A rail cart's wheel is electrically insulated from its axle and clamped endwise between a collar on the axle and this loose part, which a bearing presses home.

- Datum: the wheel's middle plane.
- On the wheel's side: a laminate washer, bore 101.5 and outside 160 mm, whose outer face lies at 65 mm.
- On the other side: the inner ring of a 90 × 160 × 40 bearing, which begins at 105 mm.
- Inside: a ground journal of 90 mm. The larger wheel seat ends at 64 mm.
- An oil seal of 110 × 140 × 12 mm runs on the part between 81 and 93 mm. The bearing housing begins at 80 mm.
- An M16 bolt clamps the stack with about 70 kN.
- The laminate must not be crushed.
- 240 a year.

The part has three jobs: distance piece, pressure plate and seal track. Turned from thick C45 tube, it does all three in one piece 40 mm long.

Toward the wheel it widens to 140 mm. The clamp force then spreads over the washer at about 10 MPa. A plain sleeve of 110 mm would press with 50 MPa on the narrow ring left outside the washer's bore.

The wide collar is 11 mm thick and so ends at 76 mm, 4 mm short of the housing. From there to the bearing the outside is 110 mm, which gives the seal lip its track and the bearing's ring a full shoulder.

The bore of 90.1 mm slides over the journal. The part starts 1 mm beyond the end of the wheel seat, so the bolt's force goes through the laminate and not into the axle's step.

CAD program (OpenSCAD, mm):

```openscad
// Axle spacer.

$fn = 180;

BEARING_OUT = 125;  // from the wheel's middle to the bearing's middle
HUB_W = 120;
WASHER_T = 5;
COLLAR_D = 140;
COLLAR_T = 11;
SEAL_LAND_D = 110;
WHEEL_BEARING = [90, 160, 40];  // 22218
EDGE = 1;  // chamfer

COLLAR_Z = HUB_W / 2 + WASHER_T;
RACE_IN = BEARING_OUT - WHEEL_BEARING[2] / 2;
BORE_D = WHEEL_BEARING[0] + 0.1;

// The half section of the spacer, as (radius, z).
module section() {
    collar_r = COLLAR_D / 2;
    land_r = SEAL_LAND_D / 2;
    bore_r = BORE_D / 2;
    collar_end = COLLAR_Z + COLLAR_T;

    polygon([
        // collar
        [collar_r - EDGE, COLLAR_Z],
        [collar_r, COLLAR_Z + EDGE],
        [collar_r, collar_end - EDGE],
        [collar_r - EDGE, collar_end],
        // seal land
        [land_r, collar_end],
        [land_r, RACE_IN - EDGE],
        [land_r - EDGE, RACE_IN],
        // bore
        [bore_r + EDGE, RACE_IN],
        [bore_r, RACE_IN - EDGE],
        [bore_r, COLLAR_Z + EDGE],
        [bore_r + EDGE, COLLAR_Z],
    ]);
}

module spacer() {
    rotate_extrude() section();
}

spacer();
```
